This cover shuts the belt tray in a wafer robot's forearm and leads suction from the elbow axis to a riser. Measure x from the elbow axis towards the wrist, and heights from the tray's rim.

- Tray outline: R19 at the elbow, R27 at the wrist, joined by tangents, 120 mm between centres.
- A rib in the tray has M3 threads at x = 48 and 82, and the suction riser, 2.5 mm across, at x = 36.
- A bronze spigot, 5.03 mm outside with a 1.8 mm bore, is pressed in on the elbow axis and reaches 2.5 mm above the rim.
- A bonded steel strip, 42.7 × 6.7 × 0.3 mm with round ends, is available to close a passage.
- The wrist hub, 34 mm across, turns through the cover at x = 120.
- The blade holder sweeps over the wrist end at 5 mm.
- Suction −70 kPa, cleanroom air.
- Quantity: 24 a year.

A lid alone could be thin sheet, but this one also holds a spigot and a suction passage. It is milled from 4 mm 6061-T6 plate and black anodised. At 4 mm it passes 1 mm under the blade holder.

The passage is a groove in the top face, 3 mm wide and 1.5 mm deep, from the elbow axis to the riser at 36 mm. A rebate 7 mm wide and 0.3 mm deep lets the strip lie flush. That leaves 3 × 1.2 = 3.6 mm² for the air, more than the spigot's 2.5 mm², so the groove isn't the narrowest place.

Under the groove, 2.5 mm of metal remains. The spigot's seat, reamed to 5 mm, uses all of it, and the spigot ends level with the groove's floor.

The wrist opening is 35 mm, 0.5 mm clear of the hub all round. Two countersunk M3 screws hold the cover to the rib.

The part in OpenSCAD (millimetres):

```openscad
// Forearm cover. The tray's rim, from which the brief measures heights, is at z = LINK_H = 20.

$fn = 96;

SUNK = [6.72, 1.86];
CLEARANCE = 3.4;
LINK = 120;
LINK_H = 20;
LINK_LARGE = 27;
LINK_SMALL = 19;
COVER_T = 4;
RISER_X = 36;
STRIP_T = 0.3;
SCREW_D = 3;
eps = 0.01;

module bore(d, z0, z1, at = [[0, 0]]) {
    for (p = at)
        translate([p[0], p[1], z0 - eps])
            cylinder(d = d, h = z1 - z0 + 2 * eps);
}

// A slot along x, open at the top.
module slot(length, width, x, z0, z1) {
    translate([x, 0, z0])
        linear_extrude(z1 - z0 + eps)
            hull()
                for (side = [-1, 1])
                    translate([side * (length - width) / 2, 0])
                        circle(d = width);
}

// Clearance holes for the screws, countersunk.
module clear(places) {
    across = SUNK[0];
    high = SUNK[1];
    slope = (across - SCREW_D) / 2 / high;
    bore(CLEARANCE, LINK_H, LINK_H + COVER_T, places);
    for (p = places)
        translate([p[0], p[1], LINK_H + COVER_T - high])
            cylinder(r1 = SCREW_D / 2, r2 = across / 2 + eps * slope, h = high + eps);
}

FOREARM_COVER_SCREWS = [[48, 0], [82, 0]];
COVER_STRIP = [RISER_X, 7];
COVER_CHANNEL = LINK_H + COVER_T;

// A groove along x below the height at, with the rebate for the strip that closes it.
module suction_channel(at, strip, length, deep) {
    slot(strip[0] + strip[1], strip[1], strip[0] / 2, at - STRIP_T, at);
    slot(length + 3, 3, length / 2, at - deep, at);
}

// Two circles and their common tangents.
module link_outline(r0, r1, centres = LINK) {
    hull() {
        circle(r0);
        translate([centres, 0])
            circle(r1);
    }
}

module forearm_cover() {
    difference() {
        translate([0, 0, LINK_H])
            linear_extrude(COVER_T)
                link_outline(LINK_SMALL, LINK_LARGE);
        bore(35, LINK_H, LINK_H + COVER_T, [[LINK, 0]]);
        suction_channel(COVER_CHANNEL, COVER_STRIP, RISER_X, 1.5);
        bore(5, LINK_H, LINK_H + COVER_T);
        bore(2.5, LINK_H, LINK_H + COVER_T, [[RISER_X, 0]]);
        clear(FOREARM_COVER_SCREWS);
    }
}

forearm_cover();
```
